- Outer skin of a microphone transmitter that lies in a songbird's plumage. It keeps the beak off the circuit and guides a button cell that is changed by hand.
- Datum: the skin's inner floor; x runs from the board's round tip.
- Board: 14.2 x 6 x 0.6 mm, carried 0.35 mm above the floor.
- Cell: 5.8 mm across, up to 3.6 mm high, slides in over the tip and rests centred at x = 3.7. It needs air at all times.
- A spring wire over the cell rises to 5.5 mm near x = 2.2; its post reaches 4.9 mm at x = 6, y = 2.1.
- Microphone: 3 mm across at x = 8.1, 3.2 mm high, with a 0.7 mm sound port facing the floor.
- Coil: x = 9.7 to 12.8, 3.8 mm wide, 4.75 mm high.
- Chips stand in rows along the board's two long sides; the skin's ledges pass over them 1.6 mm above the floor.
- Limits: 17 x 9 x 7 mm outside, 0.06 g.
- 200 a year.

At 0.06 g the wall can be only about 0.17 mm, too thin for a moulded case. Clear PVC shrink tube, 7.2 mm in bore with a 0.12 mm wall, ends up at a mean of 0.14 mm and about 0.05 g.

The bore is 22.6 mm round. The skin needs 22.5 at the mouth, 17 at the microphone and 13 at the pinched end, so the tube shrinks everywhere and stays above its 2:1 limit of 11.3. A removable PTFE former shapes the pocket while it shrinks.

The mouth stays open for air and flares to about 8.1 mm outside, which leads the cell in. Its roof is arched over the lifted spring wire. The film starts 1.85 mm behind the board's tip, so the cell can be set down on the board before it is pushed.

A 2 mm hole under the port may stray 0.65 mm before it covers any of it. Behind the coil the tube is pinched flat, and it ends at x = 15.3.

CAD program (CadQuery, mm):

```python
"""Sleeve."""

from math import hypot, sqrt
import cadquery as cq

BOARD_T = 0.6
MIC_X = 8.1
SOUND_HOLE = 2  # the microphone listens to its wearer through the sleeve; the hole may stray 0.65 before it covers any of the port
SLEEVE_WALL = 0.14  # the mean of a wall that stays thin at the mouth and thickens toward the waist
SLEEVE_HALF = 3.22
SLEEVE_END = 15.3
SLEEVE_SECTIONS = 40
PINCH_SECTIONS = 3
PINCH_CREASE = (15, 0.15)  # left across the seam by the pliers' jaw: x, width
MOUTH_X = 1.85
MOUTH_R = 25
SLEEVE_ROWS = [
    (1.3, 3.95, 4.4, 0.7, 1.3, 1.5, 1.5, 0),  # flared mouth, arched over the nose of the wire as the tallest cell lifts it
    (3.6, 3.45, 4.75, 0.5, 0.55, 1.2, 0.7, 0),
    (5.2, 2.9, 4.9, 0.4, 0.55, 1.6, 0.15, 0.1),  # the pocket's back is round like the cell
    (6.2, 2.2, 4.95, 0.5, 0.55, 1.6, 0.05, 0.45),  # over the post
    (6.7, 1.8, 4.4, 0.8, 0.55, 1.6, 0.03, 0.35),
    (7.2, 1.75, 3.6, 0.6, 0.55, 1.6, 0.02, 0.05),
    (8.1, 1.8, 3.3, 0.6, 0.55, 1.6, 0.02, 0),  # waist, on the microphone
    (8.9, 1.8, 3.5, 0.8, 0.55, 1.6, 0.02, 0),
    (9.5, 1.95, 4.25, 1.5, 0.55, 1.6, 0.02, 0),
    (10.1, 1.95, 4.75, 1.7, 0.55, 1.6, 0.02, 0),
    (11.3, 1.95, 4.95, 1.7, 0.55, 1.6, 0.02, 0),  # crown of the coil
    (12.4, 1.95, 4.75, 1.7, 0.55, 1.6, 0.02, 0),
    (12.9, 2.0, 3.85, 1.6, 0.55, 1.6, 0.02, 0),
    (13.5, 2.45, 2.5, 1.0, 0.5, 1.3, 0.02, 0),
    (14.2, 3.1, 1.2, 0.3, 0.32, 0.6, 0.02, 0),
    (14.9, 3.1, 0.2, 0.08, 0.08, 0.1, 0.02, 0),  # pinched shut from here on
]
UP = cq.Vector(0, 0, 1)


def even_rows(rows, count):
    """Rows at even steps, on curves through the given ones that never overshoot them."""
    steps = [hypot(b[0] - a[0], b[2] - a[2]) for a, b in zip(rows, rows[1:])]
    rates = [[(v - u) / step for u, v in zip(a, b)] for a, b, step in zip(rows, rows[1:], steps)]
    inner = [[2 * p * q / (p + q) if p * q > 0 else 0 for p, q in zip(a, b)] for a, b in zip(rates, rates[1:])]
    slopes = [rates[0], *inner, rates[-1]]
    even = []
    for i in range(count):
        run, k = i * sum(steps) / (count - 1), 0
        while k < len(steps) - 1 and run > steps[k]:
            run, k = run - steps[k], k + 1
        t = run / steps[k]
        even.append([
            a + (b - a) * t * t * (3 - 2 * t) + steps[k] * t * (1 - t) * (p * (1 - t) - q * t)
            for a, b, p, q in zip(rows[k], rows[k + 1], slopes[k], slopes[k + 1])
        ])
    return even


def sleeve_section(x, half, high, shoulder, edge, ledge, crown, shift, wall=0, roof=0):
    """Film drawn round the board's two edges, the ledges, the roof's two shoulders and its crown; wall and roof give its outside."""
    low, knee = cq.Vector(SLEEVE_HALF - edge, edge), cq.Vector(SLEEVE_HALF, ledge)
    span, top_r = half - shoulder, shoulder + roof
    upward = cq.Vector(2 * span * crown, span**2 - crown**2).normalized()
    flanks = []
    for side in (1, -1):
        top = cq.Vector(span + side * shift, high - shoulder)
        rise = (top - knee).normalized()
        lean = (wall - top_r) / (top - knee).Length
        outward = rise * lean + rise.cross(UP) * sqrt(1 - lean * lean)
        flank = [
            low - cq.Vector(0, edge + wall),
            low + cq.Vector(edge + wall, 0),
            knee + cq.Vector(wall, 0),
            knee + outward * wall,
            top + outward * top_r,
            top + upward * top_r,
        ]
        flanks.append([(side * p.x, p.y) for p in flank])
    right, left = flanks
    return (
        cq.Workplane("YZ", origin=(x, 0, 0))
        .moveTo(*left[0])
        .lineTo(*right[0])
        .tangentArcPoint(right[1], relative=False)
        .bezier(right[1:5])
        .tangentArcPoint(right[5], relative=False)
        .threePointArc((shift, high + crown + roof), left[5])
        .tangentArcPoint(left[4], relative=False)
        .bezier(left[4:0:-1])
        .tangentArcPoint(left[0], relative=False)
        .close()
        .val()
    )


def make_sleeve():
    """Clear shrink tube, shrunk over the finished board and a former that shapes pocket and mouth, and pinched shut behind the coil."""
    rows = even_rows(SLEEVE_ROWS, SLEEVE_SECTIONS)
    inside = [sleeve_section(*row) for row in rows]
    pinch_x, *pinch = rows[-1]
    rows += [[pinch_x + (SLEEVE_END - pinch_x) * k / PINCH_SECTIONS, *pinch] for k in range(1, PINCH_SECTIONS + 1)]
    slopes = [(b[2] - a[2]) / (b[0] - a[0]) for a, b in zip([rows[0], *rows], [*rows[1:], rows[-1]])]
    outside = [sleeve_section(*row, SLEEVE_WALL, SLEEVE_WALL * hypot(1, slope)) for row, slope in zip(rows, slopes)]
    crease_x, crease_w = PINCH_CREASE
    mouth = cq.Workplane("XY", origin=(MOUTH_X - MOUTH_R, 0, 0)).circle(MOUTH_R).extrude(10, both=True)
    sound_hole = cq.Workplane("XY", origin=(MIC_X, 0, 0)).circle(SOUND_HOLE / 2).extrude(-BOARD_T)
    crease = (
        cq.Workplane("XZ", origin=(crease_x, 0, pinch[1] + SLEEVE_WALL))
        .circle(crease_w / 2)
        .extrude(10, both=True)
    )
    return (
        cq.Workplane(obj=cq.Solid.makeLoft(outside))
        .cut(cq.Workplane(obj=cq.Solid.makeLoft(inside)))
        .cut(mouth)
        .cut(sound_hole)
        .cut(crease)
    )


result = make_sleeve()
```
